The glass door of a display cabinet is clamped at two corners in metal hinge shoes. Something has to lie between glass and metal, and the same piece must fit the top and the bottom corner.

Sizes are from the floor of the shoe's slot:

- The slot is 7 mm wide, 16 mm deep and closed at one end. The lining may take 40 mm of its length.
- The glass is 4 mm thick with 0.4 mm bevels. Its edge must lie 1 mm above the floor and 1 mm from the closed end.
- On one side a steel plate, 1 mm thick, presses from 0.5 to 11.5 mm above the floor.
- The glass must not slip or touch metal.
- The bottom corner carries 17 N down and 3 N toward the closed end. The top corner is pulled 3 N away from its closed end.

We need 20,000 a year, for indoor use with daily glass cleaner.

Grip on smooth glass calls for rubber: EPDM of about 40 Shore A, which also stands up to cleaners. One end has to be closed, so the liner is compression moulded rather than cut from a length.

It is a U, 40 mm long and 13 mm high. That is higher than the plate reaches, so steel never meets glass. The sides are 0.9 mm thick and the gap between them is 3.8 mm, for 4 mm glass. With the 1 mm plate, the liner, 5.8 mm wide over the glass, still drops freely into the 7 mm slot before clamping. The screws then squeeze each side by 0.1 mm, or 11%. At a modulus of about 1.5 MPa that presses on the glass with some 60 N. Even at a friction of only 0.2, its two faces hold 24 N against the 3 N pull at the top corner.

Base and end wall are both 1 mm, which places the glass as asked. On the base, 17 N over about 39 × 3.2 mm, the flat between the glass's bevels, is only 0.14 MPa, so the door hardly sinks. The outer edges are rounded to suit a cast slot. The shape is the same on both faces, so it turns over for the other corner.

The model, in FreeCAD:

```python
"""Hinge liner. Rubber U on the door's corner, drawn closer than the glass by what the clamp screws squeeze it."""

import FreeCAD as App
import Part
from FreeCAD import Vector

GLASS = 4
EDGE_R = 0.4
STRIP_BASE = 1
JAW_R = 0.6
SHOE_L = 40
LINER_W = 5.6
LINER_H = 13
LINER_SQUEEZE = 0.1
TOL = 1e-6
length = SHOE_L
end_wall = STRIP_BASE

slot_w = GLASS - 2 * LINER_SQUEEZE
slot = Part.makeBox(length, slot_w, LINER_H, Vector(end_wall - length / 2, -slot_w / 2, STRIP_BASE))

liner = Part.makeBox(length, LINER_W, LINER_H, Vector(-length / 2, -LINER_W / 2, 0))

# The two long bottom edges
jaw_edges = [
    e for e in liner.Edges
    if abs(e.CenterOfMass.z) < TOL and abs(e.CenterOfMass.x) < TOL
]
liner = liner.makeFillet(JAW_R, jaw_edges)
liner = liner.cut(slot)

# The outline of the closed end, except its top edge
end_edges = [
    e for e in liner.Edges
    if abs(e.CenterOfMass.x + length / 2) < TOL and e.CenterOfMass.z < LINER_H - TOL
]
liner = liner.makeFillet(EDGE_R, end_edges)

result = liner
Part.show(result)
```
